- Output shaft of a servo, with its gear. 2,000 a year.
- Datum: its lower end, z up.
- Bearings, both 6 × 10 × 2.5: the lower, z 0 to 2.5, sits on a fixed post, so its outer ring turns; the upper, z 8.6 to 11.1, turns with its inner ring.
- Driving pinion: 12 teeth, module 0.5, shifted outward by 0.4, 11 mm away, z 2.3 to 6.4; the stage reduces 2.67:1. The pinion carries a wheel 13.7 across, z 6.4 to 8.4, which passes over this gear.
- Position sensor: a split 3 mm shaft from below, 2.06 over its sprung flats, reaching z 4.7.
- A 2.02 mm stop pin stands 5.5 from the axis.
- Horn: 25-tooth spline, 5.9 across, z 12.8 to 17.1, M3 screw.
- Room: radius 8.6 round the gear, a 6.3 mm hole below the spline.
- Seal: a 6 × 0.8 O-ring runs on the shaft above the upper bearing, z 11.2 to 12.3.
- Load: 1.26 N m, with 84 N sideways at z 17.1.
- The shop can't hob so fine a spline.

Shaft and wheel are one piece of 16MnCr5, so no joint can slip under 1.26 N m. It is turned, the 32 teeth are hobbed, and it is case-hardened and ground. The horn spline is too fine for our hobs, so its V-shaped flutes are milled one by one.

The lower bearing's outer ring presses into the underside of the hub, with a relief above to clear the ring that stands still. The upper ring presses onto a 6.005 mm journal and stops on a collar at z 8.6.

Under the spline a 5.2 mm neck gives the cutter its run-out. It is the weakest section, drilled for the M3 thread: about 51 MPa in torsion and 33 in bending, which is low for this steel.

A slot 2.0 wide squeezes the sensor's flats, so the sensor follows without play. The stop pin's hole is reamed 2.5 deep from the wheel's top.

The model, in CadQuery:

```python
"""Output gear."""

import math
import cadquery as cq

COVER_H, MIDDLE_H = 2, 23
SEAM_Z = COVER_H + MIDDLE_H
LEAD_IN = 0.3  # chamfer of bores and spigots
M3_D, M3_PITCH = 3, 0.5
TAP_RUN_OUT = 1.2
ROOF_H = 10.4
STOP_R = 5.5
DECK_SUNK = 2.9
DECK_Z = SEAM_Z - DECK_SUNK
POST_SHOULDER_H = 4.6
BEARING_BORE, BEARING_D, BEARING_W = 6, 10, 2.5  # two open MR106, static rating 218 N: the upper bears 210 N and the lower 180 N at the peak of 1.26 N m, a third of that at the rated 0.41 N m
RING_GRIP = 0.005
JOURNAL_D = BEARING_BORE + RING_GRIP
LOWER_SEAT = BEARING_D - RING_GRIP
PIN_SEAT = 2
STOP_PIN_IN = 2.5
PIN_DRILL, REAM_RUN_OUT = 1.85, 0.55  # the drilling beyond the stop pin's reamed seat
PRESSURE_ANGLE, SHIFT = 20, -0.4
MODULE, TEETH, BACKLASH = 0.5, 32, 0.01
OUTPUT_Z = DECK_Z + POST_SHOULDER_H
OUTPUT_HUB_D, OUTPUT_HUB_H, OUTPUT_WHEEL_W = 11.6, 2.2, 3.8
RELIEF_D, RELIEF_H = 8.2, 2.8  # clears the lower bearing's inner ring
END_FLOAT = 0.1  # between the upper bearing and its seat's shoulder, so that the case never preloads the balls
COLLAR_D, COLLAR_H = 6.9, SEAM_Z + ROOF_H - OUTPUT_Z - END_FLOAT
OUTPUT_FILLET = 0.6
OUTPUT_L, SPLINE_L = 17.1, 4.3
SPLINE_TEETH, SPLINE_D, SPLINE_ROOT_D = 25, 5.9, 5.25  # 25T servo horn spline
NECK_D, NECK_L, JOURNAL_EDGE = 5.2, 0.5, 0.2  # run-out under the spline
HORN_TAP = 6  # M3 horn screw
HORN_SINK_D = 3.6
SOCKET_L, SOCKET_W, SOCKET_H, SOCKET_EDGE = 4.4, 2, 5, 0.2  # squeezes the potentiometer's split flats, so that it reads without play


def tan(angle):
    return math.tan(math.radians(angle))


def polar(r, angle):
    return r * math.cos(math.radians(angle)), r * math.sin(math.radians(angle))


def level(z):
    return cq.Workplane("XY", origin=(0, 0, z))


def rims(part, z, radius):
    """The round edges of that radius at height z."""
    return part.edges("%CIRCLE").filter(lambda e: abs(e.radius() - radius) < 1e-4 and abs(e.Center().z - z) < 1e-4)


tip_r = MODULE * (TEETH / 2 + 1 + SHIFT)
root_r = tip_r - 2.25 * MODULE
key_r = root_r + 0.45 * MODULE  # where the round root ends and the flank begins, unless the base circle is larger, as it is here
base_r = MODULE * TEETH / 2 * math.cos(math.radians(PRESSURE_ANGLE))


def half_tooth(r):
    """Half the angle that an involute tooth covers at radius r."""
    involute = lambda a: math.tan(a) - a
    thickness = MODULE * (math.pi / 2 + 2 * SHIFT * tan(PRESSURE_ANGLE)) - BACKLASH
    pressure = math.acos(min(1, base_r / r))
    return math.degrees(thickness / (MODULE * TEETH) + involute(math.radians(PRESSURE_ANGLE)) - involute(pressure))


def toothed(z):
    """The outline of the gear at height z, with round roots, and a tooth on +x."""
    foot, pitch = max(key_r, base_r), 360 / TEETH
    middle = (foot + tip_r) / 2
    at_foot, at_middle, at_tip = [half_tooth(r) for r in (foot, middle, tip_r)]
    outline = level(z).moveTo(*polar(foot, -at_foot))
    for k in range(TEETH):
        turn = k * pitch
        outline = (
            outline.threePointArc(polar(middle, turn - at_middle), polar(tip_r, turn - at_tip))
            .threePointArc(polar(tip_r, turn), polar(tip_r, turn + at_tip))
            .threePointArc(polar(middle, turn + at_middle), polar(foot, turn + at_foot))
            .threePointArc(polar(root_r, turn + pitch / 2), polar(foot, turn + pitch - at_foot))
        )
    return outline.close()


def flute_angle():
    """Half the angle that a right-angled flute of the spline covers at its rim."""
    return math.degrees(math.acos(SPLINE_ROOT_D / SPLINE_D / math.sqrt(2))) - 45


def spline_points():
    """The horn spline: V-shaped flutes between narrow lands."""
    steps = ((SPLINE_D, -flute_angle()), (SPLINE_ROOT_D, 0), (SPLINE_D, flute_angle()))
    return [polar(d / 2, (k + 0.5) * 360 / SPLINE_TEETH + turn) for k in range(SPLINE_TEETH) for d, turn in steps]


wheel_top, spline_foot = OUTPUT_HUB_H + OUTPUT_WHEEL_W, OUTPUT_L - SPLINE_L
spline_edge = (
    cq.Workplane("XZ")
    .polyline([(SPLINE_D / 2 - LEAD_IN, OUTPUT_L), (SPLINE_D / 2 + LEAD_IN, OUTPUT_L - 2 * LEAD_IN), (SPLINE_D / 2 + LEAD_IN, OUTPUT_L)])
    .close()
    .revolve(360, (0, 0), (0, 1))
)
gear = level(spline_foot).polyline(spline_points()).close().extrude(SPLINE_L).cut(spline_edge)

# journal, collar, wheel and hub
journal = level(0).circle(JOURNAL_D / 2).extrude(spline_foot - NECK_L).faces(">Z").chamfer(JOURNAL_EDGE)
gear = (
    gear.union(level(0).circle(NECK_D / 2).extrude(spline_foot))
    .union(journal)
    .union(level(0).circle(COLLAR_D / 2).extrude(COLLAR_H))
    .union(toothed(OUTPUT_HUB_H).extrude(OUTPUT_WHEEL_W))
    .union(level(0).circle(OUTPUT_HUB_D / 2).extrude(OUTPUT_HUB_H))
)
gear = rims(gear, OUTPUT_HUB_H, OUTPUT_HUB_D / 2).add(rims(gear, wheel_top, COLLAR_D / 2)).fillet(OUTPUT_FILLET)

# bearing seat, sensor socket and stop pin hole
gear = gear.cut(level(0).circle(LOWER_SEAT / 2).extrude(BEARING_W)).cut(level(0).circle(RELIEF_D / 2).extrude(RELIEF_H))
gear = rims(gear, 0, LOWER_SEAT / 2).chamfer(LEAD_IN)
gear = (
    gear.cut(level(0).slot2D(SOCKET_L, SOCKET_W).extrude(SOCKET_H))
    .edges()
    .filter(lambda e: abs(e.Center().z - RELIEF_H) < 1e-4 and e.Length() < RELIEF_D)
    .chamfer(SOCKET_EDGE)
)
gear = gear.cut(level(wheel_top).center(-STOP_R, 0).circle(PIN_SEAT / 2).extrude(-STOP_PIN_IN)).cut(
    level(wheel_top).center(-STOP_R, 0).circle(PIN_DRILL / 2).extrude(-(STOP_PIN_IN + REAM_RUN_OUT))
)

# horn screw thread
gear = gear.cut(level(OUTPUT_L).circle(M3_D / 2).extrude(-HORN_TAP)).cut(
    level(OUTPUT_L).circle((M3_D - M3_PITCH) / 2).extrude(-(HORN_TAP + TAP_RUN_OUT))
)
gear = rims(gear, OUTPUT_L, M3_D / 2).chamfer((HORN_SINK_D - M3_D) / 2)

result = gear
```
